This is the face and well of one CEE 7/3 socket in a rack power strip. Depths are from the front face, the rest from the well's centre.

- Plug: well 39 ±1 across, 17.5 deep; pins 4.8, 19 apart, on a line 45 degrees to the row.
- Earth clip, square to that line: base behind the floor; legs 4 wide, 3 at the tips, moving between 14.4 and 22 out, from 2.4 deep.
- Contacts: one round each pin, two leaves starting 26.9 deep, base face 37.1 deep. This part holds each base against 27 N forward.
- Rear half: two 2.9 screws, 16.5 left and right, seating 28.5 deep.
- Body: 41.1 high inside; rail fronts 19.7 deep, tips 15.0 from centre, taking 75 N of push.
- Length available along the row: 257.5 for six of these side by side, so 42.9 each.
- Holds live parts: V-0, 125 °C.
- 180,000 a year.

Heat and flame class point to PC V0, injection moulded. The face is 42.8 × 40.7. Behind it the well is 38.5 across with a 1.5 mm wall, flattened top and bottom to pass the body. Its floor ends 19.5 deep, so a plug's push goes straight onto the rails.

The earth clip's legs run in two grooves that reach 22.4 from centre. The diagonal gives them room in the corners. They are 3.8 wide behind the face and 5.6 at the rear; that lean lets the mould's halves shut on each other. The face covers the tips.

A tube with a 5.5 bore follows each pin hole rearward. From 26.3 deep it is cut to two prongs 2.6 wide, which pass between the leaves and end on the contact's base. The 27 N pull gives about 5 MPa in them.

Two bosses with 2.6 pilots take the screws. Ledges in the well guide the plug, with 1 mm round corners.

The model, in FreeCAD:

```python
"""Socket front."""

import math
import FreeCAD as App
import Part
from FreeCAD import Vector

HEIGHT = 43.5
SIDE_WALL = 1.2
PORT_Y = 22.5
RAIL = 5.6
SOCKET_W = 42.8
MODULE_H, SEAM = HEIGHT - 2 * SIDE_WALL - 0.4, 0.3
FACE = 2
DRAFT = 0.5
PLAY = 0.2
ROOT_R = 0.5
SHUT_OFF = 3  # lean of the openings in which a mould's halves shut on each other
BOSS_D = 6
RAIL_FRONT = PORT_Y - RAIL / 2 - PLAY
WELL_D, WELL_DEEP, WELL_DRAFT, TURN = 38.5, 17.5, 0.8, 45
GUIDE_GAP, GUIDE_NOTCH, GUIDE_TOP, GUIDE_R = 34.2, 6.4, 2, 1  # the ledges' round corners pass a CEE 7/16 plug's flanks
PIN_PITCH, PIN_HOLE = 19, 5.5
CLIP_SLOT = (3.8, 14, 22.4)  # width, from, to, behind the face: a groove in floor and wall, whose bottom stops the earth clip's tip
CLIP_SHROUD = 8.2  # width of the wall round it
WELL_WALL, SOCKET_BOSS_X, SOCKET_BOSS_END = 1.5, 16.5, 28.5
SOCKET_BOSS_HOLE = 2.6  # PC takes a wider pilot than PC-ABS
KEEPER_D, KEEPER_SPLIT, PRONG_W = 8.2, 26.3, 2.6
BACK_IN = 38
SEAT = 0.3
CONTACT_T = 0.6
CONTACT_AT = BACK_IN - SEAT

ORIGIN, X, Y, Z = Vector(0, 0, 0), Vector(1, 0, 0), Vector(0, 1, 0), Vector(0, 0, 1)


def slope(height, angle=DRAFT):
    return height * math.tan(math.radians(angle))


def block(width, length, height, angle=DRAFT):
    """A block centred on the Z axis, which narrows upwards by the draft angle."""
    x, y, lean = width / 2, length / 2, slope(height, angle)
    wedge = Part.makeWedge(-x, 0, -y, -y + lean, -x + lean, x, height, y, y - lean, x - lean)
    return wedge.rotated(ORIGIN, X, 90)


def boss(height, hole):
    post = Part.makeCone(BOSS_D / 2, BOSS_D / 2 - slope(height), height)
    return post.cut(Part.makeCone(hole / 2 - slope(height), hole / 2, height))


def is_boss_root(edge):
    return isinstance(edge.Curve, Part.Circle) and math.isclose(edge.Curve.Radius, BOSS_D / 2, abs_tol=0.01)


def ledge(x, y, height):
    """A guide ledge that grows upwards; its round corner is centred on x, y."""
    top_r, size = GUIDE_R + slope(height, WELL_DRAFT), 12 - GUIDE_R
    corner = Part.makeCone(GUIDE_R, top_r, height, Vector(x, y, 0), Z, 90).rotated(Vector(x, y, 0), Z, 180)
    end = Part.makePolygon([
        Vector(x - GUIDE_R, y, 0),
        Vector(x, y, 0),
        Vector(x, y, height),
        Vector(x - top_r, y, height),
        Vector(x - GUIDE_R, y, 0),
    ])
    flank = Part.makePolygon([
        Vector(x, y - GUIDE_R, 0),
        Vector(x, y + size, 0),
        Vector(x, y + size, height),
        Vector(x, y - top_r, height),
        Vector(x, y - GUIDE_R, 0),
    ])
    return corner.multiFuse([
        Part.Face(end).extrude(Y * size),
        Part.Face(flank).extrude(X * size),
    ]).removeSplitter()


def well(wall, depth):
    """The well between its guide ledges, or the outside of a wall round it."""
    room = Part.makeCone(WELL_D / 2 + wall, WELL_D / 2 + wall - slope(depth, WELL_DRAFT), depth)
    if not wall:
        room = room.makeFillet(ROOT_R, [max(room.Edges, key=lambda edge: edge.BoundBox.ZMin)])
    room = room.rotated(ORIGIN, Z, 90)  # the cone's seam lies at an earth clip
    guide = ledge(GUIDE_GAP / 2 + wall + GUIDE_R, GUIDE_NOTCH / 2 + wall + GUIDE_R, depth)
    for side in guide, guide.mirror(ORIGIN, X):
        for corner in side, side.mirror(ORIGIN, Y):
            room = room.cut(corner.translated(Vector(0, 0, GUIDE_TOP + wall)))
    return room.removeSplitter().rotated(ORIGIN, Z, TURN)


def clip_grooves():
    """Room for the earth clip's legs, whose tips lie behind the face."""
    width, inner, outer = CLIP_SLOT
    sections = []
    for z in FACE, RAIL_FRONT:
        lean = slope(z - FACE, SHUT_OFF)
        x, low, high = width / 2 + lean, inner - lean, outer + slope(z - FACE)
        sections.append(Part.makePolygon([
            Vector(-x, low, z),
            Vector(x, low, z),
            Vector(x, high, z),
            Vector(-x, high, z),
            Vector(-x, low, z),
        ]))
    groove = Part.makeLoft(sections, True, True).rotated(ORIGIN, Z, TURN)
    return [groove, groove.rotated(ORIGIN, Z, 180)]


def keeper():
    """A tube behind a pin hole; its two prongs pass between the contact's legs and hold its base against the plug's pull."""
    tall, split_at = CONTACT_AT - CONTACT_T - RAIL_FRONT, KEEPER_SPLIT - RAIL_FRONT
    tube = Part.makeCone(KEEPER_D / 2, KEEPER_D / 2 - slope(tall), tall)
    tube = tube.cut(Part.makeCone(PIN_HOLE / 2, PIN_HOLE / 2 + slope(tall), tall))
    side = (PRONG_W + KEEPER_D) / 2
    gap = block(KEEPER_D, KEEPER_D, tall - split_at, -DRAFT)
    for y in -side, side:
        tube = tube.cut(gap.translated(Vector(0, y, split_at)))
    return tube


face_plate = Part.makeBox(SOCKET_W, MODULE_H, FACE, Vector(-SOCKET_W / 2, -MODULE_H / 2, 0))
face_plate = face_plate.makeChamfer(SEAM, [edge for edge in face_plate.Edges if edge.BoundBox.ZMax < FACE / 2])

# the wall is flattened to pass the housing
front = well(WELL_WALL, RAIL_FRONT).common(block(SOCKET_W, MODULE_H, RAIL_FRONT).translated(Vector(0, 0, FACE)))
front = front.fuse(face_plate)
shroud = block(CLIP_SHROUD, 2 * (CLIP_SLOT[2] + WELL_WALL), RAIL_FRONT - FACE)
front = front.fuse(shroud.translated(Vector(0, 0, FACE)).rotated(ORIGIN, Z, TURN)).removeSplitter()
front = front.cut(well(0, WELL_DEEP))
for groove in clip_grooves():
    front = front.cut(groove)

for x in -SOCKET_BOSS_X, SOCKET_BOSS_X:
    front = front.fuse(boss(SOCKET_BOSS_END - RAIL_FRONT, SOCKET_BOSS_HOLE).translated(Vector(x, 0, RAIL_FRONT)))
front = front.removeSplitter()
front = front.makeFillet(ROOT_R, [edge for edge in front.Edges if is_boss_root(edge)])

for x in -PIN_PITCH / 2, PIN_PITCH / 2:
    pin_hole = Part.makeCylinder(PIN_HOLE / 2, RAIL_FRONT - WELL_DEEP, Vector(x, 0, WELL_DEEP))
    front = front.cut(pin_hole.rotated(ORIGIN, Z, TURN))
for x in -PIN_PITCH / 2, PIN_PITCH / 2:
    front = front.fuse(keeper().translated(Vector(x, 0, RAIL_FRONT)).rotated(ORIGIN, Z, TURN))

result = front.removeSplitter()
Part.show(result)
```
